Plastic skirts hang round a robot's base. Each is held along its top edge to the steel deck, and must come off for service. This part joins skirt and deck.

Datum: the corner where the skirt's inner face meets the plane of the deck's flat underside. The deck itself ends 4.5 mm short of the skirt, and 5 mm at the rear.
- Going down, the skirt leans outward by 2° on three sides of the robot and 4° at the rear.
- The skirt is 3 mm ABS and may show no fixings outside.
- An M4 screw comes down through the 3 mm deck. It is turned by a spanner, or by a socket from above through a 13 mm hole.
- Above the deck, a lighting band covers the first 27 mm inward from the skirt, and 33.5 mm at the rear.
- A hand pulling the skirt outward can put 100 N on one bracket.
- Lower down, 136 to 171 mm below the deck's underside, hooks also hold the skirt in. It drops 5 mm to leave them.
- 2,250 a year. Indoors, with wet floor cleaning.

The skirt can show no screws, so the part is an angle with one leg bonded to the ABS and the other screwed up against the deck. I cut and bend it from 2 mm 5052, which needs no coating indoors.

The bonded leg is 26 × 22 mm. It opens 2.5° past square, so one part fits every side, and the adhesive fills up to about 0.6 mm at the rear.

The other leg is 49 mm long, with its hole 40 mm from the skirt. At the rear, the socket's 13 mm hole needs its centre 33.5 + 6.5 = 40 mm in to clear the lighting band. The hole is 5.4 mm, for a pressed-in M4 nut, because nobody can hold a loose one under the deck.

A 100 N pull about 13 mm below the bend gives 1,300/17.3 = 75 MPa, which the alloy bears.

CAD program (build123d, mm):

```python
"""Skirt bracket, drawn upside down: the deck's underside is z = 0, +z points down, and +x points inward from the skirt."""

import math
from build123d import *

def tan(degrees):
    return math.tan(math.radians(degrees))


SHEET = 2
CLINCH_HOLE = {3: 4.2, 4: 5.4, 5: 6.4, 6: 8.7}
SKIRT_REACH = 40
BRACKET_W, BRACKET_PAD, BRACKET_FOOT, BRACKET_HOLE = 26, 22, 26, 17  # width and length of the bonded leg; the last two only set the 9 from the hole's centre to the other leg's end
FAR = 2500


def outline(points, radius=0):
    """A polygon with rounded corners."""
    points = list(points)
    if sum(a[0] * b[1] - a[1] * b[0] for a, b in zip(points, points[1:] + points[:1])) < 0:
        points.reverse()
    with BuildSketch() as sketch:
        Polygon(*points, align=None)
        if radius:
            fillet(sketch.vertices(), radius)
    return sketch.sketch


def drills(plane, points, diameter, depth=None):
    """Drills that enter a plane at its points, against its normal; through all without a depth."""
    lift, length = (0, depth) if depth else (FAR, 2 * FAR)
    return [Solid.make_cylinder(diameter / 2, length, Plane(plane.from_local_coords((*point, lift)), z_dir=-plane.z_dir)) for point in points]


def rounded(corners):
    """A polygon from (x, y, radius)."""
    with BuildSketch() as sketch:
        add(outline([corner[:2] for corner in corners]))
        for x, y, radius in corners:
            if radius:
                fillet(sketch.vertices().sort_by_distance((x, y, 0))[0], radius)
    return sketch.sketch


def strip(points, t=SHEET, radius=None):
    """The section of a bent sheet: the points run along one face, the metal lies to their left, and the inner radius is t."""
    radius, points = radius or t, [Vector(*point) for point in points]
    ways = [(b - a).normalized() for a, b in zip(points, points[1:])]
    near, far = [], []
    for point, before, after in zip(points, ways[:1] + ways, ways + ways[-1:]):
        turn = round(before.cross(after).Z, 6)
        other = point + Vector(0, 0, 1).cross(before + after) * (t / (1 + before.dot(after)))
        near.append((point.X, point.Y, turn and radius + t * (turn > 0)))
        far.append((other.X, other.Y, turn and radius + t * (turn < 0)))
    return rounded(near + far[::-1])


SKIRT_LEAN = -2.5
lean = SKIRT_LEAN
hole = CLINCH_HOLE[4]
reach = SKIRT_REACH
t = SHEET

with BuildPart() as bracket:
    extrude(Plane.XZ * strip([(BRACKET_PAD * tan(lean), BRACKET_PAD), (0, 0), (reach + BRACKET_FOOT - BRACKET_HOLE, 0)], t), amount=BRACKET_W / 2, both=True)
    fillet(bracket.edges().filter_by(Axis.Z).group_by(Axis.X)[-1], 4)
    add(drills(Plane.XY, [(reach, 0)], hole), mode=Mode.SUBTRACT)

result = bracket.part
```
